This upright holds the left side of a circuit breaker's spring drive. Depths are from the cabinet's front, heights from the floor, and widths from the middle toward the left.

It stands on a cross channel whose flat top, at 160 mm, reaches from 160 to 280 mm deep. Its upper end supports a 12 mm bearing plate, whose underside is at 890 mm; the plate lies 168 to 180 mm out and 85 to 222 mm deep.

The drive comes in from the front. Its 6 mm flange rests with its rear face at 217 mm and ends 173 mm out. It has 11 mm holes 157 mm out, at heights of 387, 561, 648 and 732 mm. On this side it must be fastened from the front alone.

With the breaker closed, the drive pulls itself up toward the main shaft with 13.5 kN, of which 4.6 kN comes here. We build 400 a year.

The drive's upward pull and the bearing plate's downward push meet in this piece, so above the drive's fixings it is a short column.

A 50 × 50 × 5 mm angle, 730 mm long, suits both neighbours. One leg lies across, with its front face at 217 mm, and backs the drive's flange. The other points forward under the bearing plate, flush with its outer face, and passes the flange's edge with 2 mm to spare.

That gap is too small for the angle's root. Rolled angle of this size has a 7 mm radius there, which begins 168 mm out, so the flange's last 5 mm would ride on it and its edge would stand 2 mm off the leg. The drive's designer is therefore asked to bevel the flange's rear edge over its whole height, 6 mm wide and 3 mm deep. The flange then clears the root and seats flat as far as 167 mm out, which is all that an M10 washer covers.

Fastening from the front calls for fixed studs: the drive slides over them, and the nuts follow. Four M10 holes are tapped 23 mm from the angle's corner. A 5 mm leg gives only about three turns of thread, so the studs are also plug-welded from behind.

Beside a hole 425 mm² remains, and 4.6 kN on that is 11 MPa before the bending from the offset. S235 bears it easily. The angle is sawn, drilled and tapped, then welded in and painted.

CAD program (CadQuery, mm):

```python
"""Left upright. Four M10 studs are screwed in, and plug-welded from behind.

Origin: the outer rear corner of its foot, 222 deep, 180 out and 160 high.
x runs to the rear, y to the left, z up. The 7 mm root radius is not drawn;
the bevel asked for on the drive's flange clears it.
"""

import cadquery as cq

DECK_Z = 160
ANGLE_LEG, ANGLE_T = 50, 5
UPRIGHT_Y = 180
UPRIGHT_TOP = 890
DRIVE_BOLT_Y, DRIVE_BOLT_Z = 157, (387, 561, 648, 732)

angle = (
    cq.Workplane("XY")
    .polyline([
        (0, 0),
        (-ANGLE_LEG, 0),
        (-ANGLE_LEG, -ANGLE_T),
        (-ANGLE_T, -ANGLE_T),
        (-ANGLE_T, -ANGLE_LEG),
        (0, -ANGLE_LEG),
    ])
    .close()
    .extrude(UPRIGHT_TOP - DECK_Z)
)

holes = (
    cq.Workplane("YZ")
    .pushPoints([(DRIVE_BOLT_Y - UPRIGHT_Y, z - DECK_Z) for z in DRIVE_BOLT_Z])
    .circle(10 / 2)
    .extrude(2 * ANGLE_T, both=True)
)

result = angle.cut(holes)
```
